Design the hollow elbow piece that joins a robot's elbow joint to its forearm tube, 200 a year. Datum: the joint's axis and this piece's open face. The joint's output is a 138 mm spigot that enters 21 mm, with ten M6 threads set radially 12 mm in from the face; the two beside the forearm's direction stand 4° out of step, 22° from it instead of 18°. The joint's shell is 160 mm across and ends 1 mm from this piece's face. The forearm's axis crosses the joint's axis at right angles, 80 mm from the face. Its tube, 120.65 mm outside, is bored to 112.2 mm for 37 mm and starts 104 mm from the joint's axis, with eight countersunk M5 screws 18 mm from its end. A rubber band on the tube, 144 mm across where it lies against this piece, covers those screws. The joint gives up to 800 N m, which bends the tube. A finished cable with its plugs passes from the joint into the tube, and the outside must have no edges that could hurt a person.

A closed, rounded elbow with a cable path inside is a casting's shape. At 200 a year I sand-cast it in A356 on one core, held at both mouths, and machine only the fits and holes.

The barrel is 160 mm across at the joint and tapers to 144, with a 7 mm wall and a 62 mm crown radius at its closed end. The socket is bored to 138 H7, 21 mm deep, with 11 mm of metal round it for ten countersunk M6 screws that draw it onto the spigot. Two follow the 4° offset, so it fits one way. The branch's room is 110 mm wide, which leaves the socket's shoulder 80 − 55 − 21 = 4 mm thick beside it. A room of 116 mm, for a 7 mm wall like the barrel's, would leave only 1 mm, and a core that shifts by as much would break through it.

The 130 mm branch ends in a 112 mm spigot, 36 mm long, which is bonded into the tube and tapped for the eight M5 screws. Its bore is 96 mm, ample for the plugs. At the tapped holes, 800 N m gives 800,000 / 55,800 = 14 MPa. A 5 mm blend joins branch and barrel. The rubber band covers the sharp edge at the branch's end, but the mouth's outer edge lies open at the 1 mm seam, where a sharp corner could cut a hand: it is rounded to 1 mm.

The part in CadQuery (millimetres):

```python
"""Forearm root."""

import math
import cadquery as cq

CLEARANCE = {3: 3.4, 4: 4.5, 5: 5.5, 6: 6.6, 8: 9, 10: 11, 12: 13.5}
SUNK_HEAD, SUNK_BELOW = 2.24, 0.3  # head in diameters; its depth under a round face
LEAD_IN = 0.5
MIDDLE_D, MIDDLE_SPIGOT, MIDDLE_SOCKET = 160, 138, 21
RADIAL_M, RADIAL_N, RADIAL_AT = 6, 10, 12
CLOCKING = 4  # two screws of each link's ring stand so many degrees out of step, so that it fits one way only
TUBE_SPIGOT, TUBE_SCREWS = 112, 8
LAP = 36
TUBE_M = 5
BLEND = 5  # between barrel and branch
AT, NECK_R, BRANCH = 80, 65, 104
# The branch's room leaves 4 mm of metal over the socket's floor, for the core's shift
ROOM = [(55, 0), (55, 80), (48, 97)]
LENGTH, D, CROWN, COLLAR, TAPER, WALL = 152, 144, 62, 20, 64, 7

BRANCH_END = BRANCH + LAP
BRANCH_PLANE = cq.Plane(origin=(0, 0, AT), xDir=(0, 1, 0), normal=(0, 0, -1))


def angles(n):
    """n even angles, half a step off the x axis."""
    return [180 / n + 360 * k / n for k in range(n)]


def tee(barrel):
    """The outside of a casting: a barrel and its branch, blended."""
    neck = (
        cq.Workplane(cq.Plane(origin=(0, 0, AT), xDir=(0, 0, 1), normal=(0, 1, 0)))
        .polyline([(0, 0), (NECK_R, 0), (NECK_R, BRANCH), (0, BRANCH)])
        .close()
        .revolve(360, (0, 0), (0, 1))
    )
    return barrel.union(neck).edges("%BSPLINE").fillet(BLEND)


def root_body():
    """The mouth's outer edge is rounded, as it lies open at the seam."""
    r = MIDDLE_D / 2
    barrel = (
        cq.Workplane("XZ")
        .moveTo(0, 0)
        .lineTo(r - 1, 0)
        .tangentArcPoint((r, 1), relative=False)
        .lineTo(r, COLLAR)
        .lineTo(D / 2, TAPER)
        .lineTo(D / 2, LENGTH - CROWN)
        .tangentArcPoint((D / 2 - CROWN, LENGTH), relative=False)
        .lineTo(0, LENGTH)
        .close()
        .revolve(360, (0, 0), (0, 1))
    )
    return tee(barrel)


def root_room():
    r, top, crown = D / 2 - WALL, LENGTH - WALL, CROWN - WALL
    return (
        cq.Workplane("XZ")
        .moveTo(0, 0)
        .lineTo(r, 0)
        .lineTo(r, top - crown)
        .tangentArcPoint((r - crown, top), relative=False)
        .lineTo(0, top)
        .close()
        .revolve(360, (0, 0), (0, 1))
    )


def branch_spigot():
    r = TUBE_SPIGOT / 2
    return (
        cq.Workplane(BRANCH_PLANE)
        .polyline([(0, BRANCH), (r, BRANCH), (r, BRANCH_END - 1), (r - 1, BRANCH_END), (0, BRANCH_END)])
        .close()
        .revolve(360, (0, 0), (0, 1))
    )


def branch_room():
    return (
        cq.Workplane(BRANCH_PLANE)
        .polyline([(0, 0), *ROOM, (ROOM[-1][0], BRANCH_END), (0, BRANCH_END)])
        .close()
        .revolve(360, (0, 0), (0, 1))
    )


def socket():
    r = MIDDLE_SPIGOT / 2
    return (
        cq.Workplane("XZ")
        .polyline([(0, 0), (r + LEAD_IN, 0), (r, LEAD_IN), (r, MIDDLE_SOCKET), (0, MIDDLE_SOCKET)])
        .close()
        .revolve(360, (0, 0), (0, 1))
    )


def socket_screw():
    """A countersunk hole through the socket's wall, along x."""
    face, floor = MIDDLE_D / 2, MIDDLE_SPIGOT / 2 - 1
    r = CLEARANCE[RADIAL_M] / 2
    head = round(SUNK_HEAD * RADIAL_M + 2 * SUNK_BELOW, 2) / 2
    return (
        cq.Workplane(cq.Plane(origin=(0, 0, RADIAL_AT), xDir=(1, 0, 0), normal=(0, -1, 1)))
        .polyline([(face + 0.5, 0), (face + 0.5, head + 0.5), (face - head + r, r), (floor, r), (floor, 0)])
        .close()
        .revolve(360, (0, 0), (1, 0))
    )


def tube_screw():
    """A tapped hole through the spigot's wall, along z."""
    floor = ROOM[-1][0] - 1
    return (
        cq.Workplane("XY", origin=(BRANCH + LAP / 2, 0, AT + floor))
        .circle(TUBE_M / 2)
        .extrude(TUBE_SPIGOT / 2 + 0.01 - floor)
    )


root = (
    root_body()
    .union(branch_spigot())
    .cut(root_room())
    .cut(branch_room())
    .cut(socket())
)

first, *between, last = angles(RADIAL_N)
for angle in (first + CLOCKING, *between, last - CLOCKING):
    root = root.cut(socket_screw().rotate((0, 0, 0), (0, 0, 1), angle))
for angle in angles(TUBE_SCREWS):
    root = root.cut(tube_screw().rotate((0, 0, AT), (1, 0, AT), angle))

result = root
```
